Between the ram of a 2 t hand press and its lower die sits a cap that passes on 19.6 kN and keeps electrolyte off the ram's wiper. From the ram's end face, which bears on a ring from 12.6 to 23 mm across, the ram is 23.96 mm in diameter for 11.5 mm down, widening to 25 mm by 12.5 mm down, with a neck 20.5 mm across and 5.5 mm wide centred 7 mm down; the wiper's lip lies 13 mm down, and the joint between cylinder and block, 55 mm across, 13.5 mm down. The die, 45 mm across, stands on a spigot of 23.96 mm whose foot is 7.7 mm above the ram's end, and is held by an M6 screw from below with its head in the ram's hollow end; columns leave a radius of 46 mm, ethanol is used for wiping, and 300 are needed a year.

The force should go straight through, so the ram's end and the die's spigot face each other across a solid web 7.7 mm thick. The highest pressure is under the ram's end: 19,600 N / 289 mm² = 68 MPa. That lets me use 304, which needs no coating against electrolyte.

The ram sits in a 24 mm socket, 12 mm deep, and the die in a 24 mm recess, 2.3 mm deep, which centre them. A 6.6 mm hole passes the M6 screw. Four radial M5 set screws, 5 mm above the underside, reach into the ram's neck, so the cap can't lift off and comes away with one key.

As a roof, the cap is 59.5 mm across and overhangs the 55 mm joint by 2.25 mm all round. With the ram down it ends 1 mm above the wiper's lip. Its top slopes from 59.5 to the die's 45 mm, so splashes run off outward. All of it is turned and drilled.

CAD program (FreeCAD, mm):

```python
"""Ram cap. The origin is on its axis at its underside, 12 mm below the ram's end face, and z points up to the die.
RAM_TOP and the heights named CAP_ are measured from the bench."""

import FreeCAD as App
import Part
from FreeCAD import Vector

RIGHT, LEFT, BACK, FRONT = Vector(1, 0, 0), Vector(-1, 0, 0), Vector(0, 1, 0), Vector(0, -1, 0)
EDGE = 0.5  # chamfer
FINE_EDGE = 0.3
CLEARANCE = {4: 4.5, 5: 5.5, 6: 6.6, 8: 9, 10: 11, 14: 15}
RAM_TOP = 134.5
CAP_SOCKET_D = 24  # under the ram's size, so that the seals pass over its neck untouched
FLANGE_D = 59.5
DIE_D = 45
CAP_Z = 122.5
CAP_CONE_Z = 137.5
CAP_TOP = 144.5
CAP_SCREW_M = 5
CAP_SCREW_Z = 127.5
CAP_SCREW_WAYS = (FRONT, RIGHT, BACK, LEFT)
SPIGOT_D = 24
SPIGOT_RECESS = 2.3
CORE_SCREW_M = 6


def half_section(*corners):
    """The face of a turned shape, from corners (diameter, z)."""
    points = [Vector(d / 2, 0, z) for d, z in corners]
    return Part.Face(Part.makePolygon(points + points[:1]))


height = CAP_TOP - CAP_Z
socket_depth = RAM_TOP - CAP_Z
core_d = CLEARANCE[CORE_SCREW_M]

section = half_section(
    (CAP_SOCKET_D + 2 * EDGE, 0),
    (FLANGE_D - 2 * EDGE, 0),
    (FLANGE_D, EDGE),
    (FLANGE_D, CAP_CONE_Z - CAP_Z),
    (DIE_D, height),
    (SPIGOT_D + 2 * FINE_EDGE, height),
    (SPIGOT_D, height - FINE_EDGE),
    (SPIGOT_D, height - SPIGOT_RECESS),
    (core_d, height - SPIGOT_RECESS),
    (core_d, socket_depth),
    (CAP_SOCKET_D, socket_depth),
    (CAP_SOCKET_D, EDGE),
)
cap = section.revolve(Vector(0, 0, 0), Vector(0, 0, 1), 360)
for way in CAP_SCREW_WAYS:
    cap = cap.cut(Part.makeCylinder(CAP_SCREW_M / 2, FLANGE_D, Vector(0, 0, CAP_SCREW_Z - CAP_Z), way))

result = cap
Part.show(result)
```
